Every spring pin in our probe heads needs a body, 71,400 a year. It slides in a 0.55 mm bore, carries about 0.9 A in 1 ms pulses to the bore wall, and holds three pieces. Sizes in mm, from its rear end.

- Tip plunger at the front, fixed for good: a 0.39 spigot, 0.2 long, then a 0.33 neck, 0.4 long, then a 0.5 collar.
- Spring, 0.38 outside, behind the spigot.
- Rear plunger: a tail of 0.37 that must slide inside but never leave, and a 0.25 shaft that comes out at the rear.

With the collar at rest, its underside is 7.9 above a flat floor with holes 0.44 wide. The rear end must land on that floor after 1.2 of travel. The spring pushes with up to 0.34 N, for 100,000 strokes.

Travel settles the length: 7.9 − 1.2 = 6.7 mm. The outside is 0.5 mm, which gives 0.05 mm of play in the bore, and a 0.04 mm wall leaves a 0.42 mm bore for spring and tail.

A wall that thin comes from drawn tube, parted off in the lathe. Phosphor bronze conducts, springs a little and is ductile enough to form at both ends. It is gold plated inside and out, as current passes through both surfaces.

The last 0.4 mm at the front is crimped down to 0.33 mm inside. It grips the plunger's neck and traps the 0.39 mm spigot behind it. Once spring and rear plunger are in, the other end is rolled flat to a lip with a 0.3 mm hole: the 0.25 mm shaft slides through, the 0.37 mm tail can't. The flat lip, 0.48 mm across its face, is also what lands on the floor.

The model, in OpenSCAD:

```openscad
// Barrel.

$fn = 96;

BORE_D = 0.55;  // the hole in which the barrel slides, as cut
PLAY = 0.05;  // as cut; about 0.03 when plated, so that the barrel leans on its bore
BARREL_D = BORE_D - PLAY;  // drawn tube
WALL = 0.04;
BARREL_L = 6.7;
BARREL_BORE = BARREL_D - 2 * WALL;
LIP_BORE = 0.3;  // the end is rolled flat: it traps the rear plunger and lands on the floor
LIP_EDGE = 0.01;
NECK_D = 0.33;
NECK_L = 0.4;

// A solid of revolution about z, from [diameter, z] corners.
module turned(profile) {
    rotate_extrude()
        polygon([for (p = profile) [p[0] / 2, p[1]]]);
}

crimp = BARREL_L - NECK_L;
neck = [[BARREL_BORE, crimp], [NECK_D, crimp + WALL], [NECK_D, BARREL_L]];

turned(concat(
    // outside, upwards
    [[BARREL_D - 2 * LIP_EDGE, 0], [BARREL_D, LIP_EDGE]],
    [for (p = neck) [p[0] + 2 * WALL, p[1]]],
    // bore, downwards
    [for (i = [len(neck) - 1 : -1 : 0]) neck[i]],
    [[BARREL_BORE, WALL], [LIP_BORE, WALL], [LIP_BORE, 0]]
));
```
